- Carries one lift motor of a multirotor on the end of a 30 mm arm tube.
- Datum: the rotor's axis, with x along the arm.
- Below it: two clamps, each 8 mm long and 44 mm wide, centred at x = ±19 mm. M3 screws at y = ±18 mm hold the plate to them. The tube's crown lies 2 mm below the clamps' faces.
- Above it: a motor with a 44 mm flange and four M3 threads on a 25 mm circle, at 45 degrees to the arm.
- The motor's shaft turns, and reaches 3.3 mm below the flange with a 9 mm clip on it.
- Three phase leads leave the flange through a 7 mm hole at x = 0, y = 13 mm. A nylon bush, 7 mm outside, is glued into that hole and reaches 2.5 mm below the flange.
- Loads: 26 N of thrust and 0.9 N m of torque.
- Outdoors, dry. 400 a year.

The plate bridges two clamps and is lightly loaded, so weight and cost decide. I rout it from 2.5 mm phenolic laminate, which also insulates round the phase leads.

Thrust pulls 13 N to each side, over 10 mm from motor screw to clamp screw: 130 N mm on the 24.5 mm left beside the two middle holes, 24.5 x 2.5² / 6 = 25.5 mm³, is about 5 MPa.

The thickness also keeps the shaft off the tube: 2 + 2.5 - 3.3 leaves 1.2 mm. A 12 mm hole gives the turning clip 1.5 mm all round.

The lead hole is 7.5 mm, a little larger than the motor's, so that it slips over the 7 mm bush. The bush ends flush with the plate's underside and keeps the hole's edge off the insulation. It leaves a 3.2 mm web to the centre hole.

The outline is 48 x 44 mm with 5 mm corners: as wide as the clamps, and 2.3 mm of material outside the clamp screws' 3.4 mm holes. All holes go straight through, so one routing pass makes the part.

CAD program (build123d, mm):

```python
"""Motor plate."""

import math
from collections import namedtuple
from build123d import *

CLEAR = {2.5: 2.9, 3: 3.4, 4: 4.5, 5: 5.5}  # clearance holes, ISO 273 medium
CLAMP_BOLT = 18
TIP_CLAMP = 19
DECK_T = 2.5
MOTOR_PLATE, MOTOR_RELIEF = (48, 44), 12
Motor = namedtuple("Motor", "d tube stator stack ring ceiling bearing low high bolts wire wire_r pilot tooth yoke back_iron")
B686 = (6, 13, 5, 8.2)
LIFT = Motor(d=44, tube=16, stator=35, stack=(9.5, 27.5), ring=41.5, ceiling=31.5, bearing=B686, low=0, high=24.5, bolts=12.5, wire=7, wire_r=13, pilot=0, tooth=3.2, yoke=1.6, back_iron=1.6)
BELOW = (Align.CENTER, Align.CENTER, Align.MAX)


def polar(r, angle, centre=(0, 0)):
    return centre[0] + r * math.cos(math.radians(angle)), centre[1] + r * math.sin(math.radians(angle))


def square(x, y):
    return [(x, y), (-x, y), (-x, -y), (x, -y)]


def holes(places, d, depth=None):
    """Holes that go in against each place's z; through the piece if no depth is given."""
    with Locations(*places):
        Cylinder(d / 2, depth or 200, align=BELOW if depth else Align.CENTER, mode=Mode.SUBTRACT)


def motor_bolts(r, z=0):
    return [(*polar(r, a), z) for a in range(45, 360, 90)]


with BuildPart() as plate:
    with BuildSketch():
        RectangleRounded(*MOTOR_PLATE, 5)
    extrude(amount=DECK_T)
    holes(square(TIP_CLAMP, CLAMP_BOLT) + motor_bolts(LIFT.bolts), CLEAR[3])
    holes([(0, 0)], MOTOR_RELIEF)
    holes([(0, LIFT.wire_r)], LIFT.wire + 0.5)

result = plate.part
```
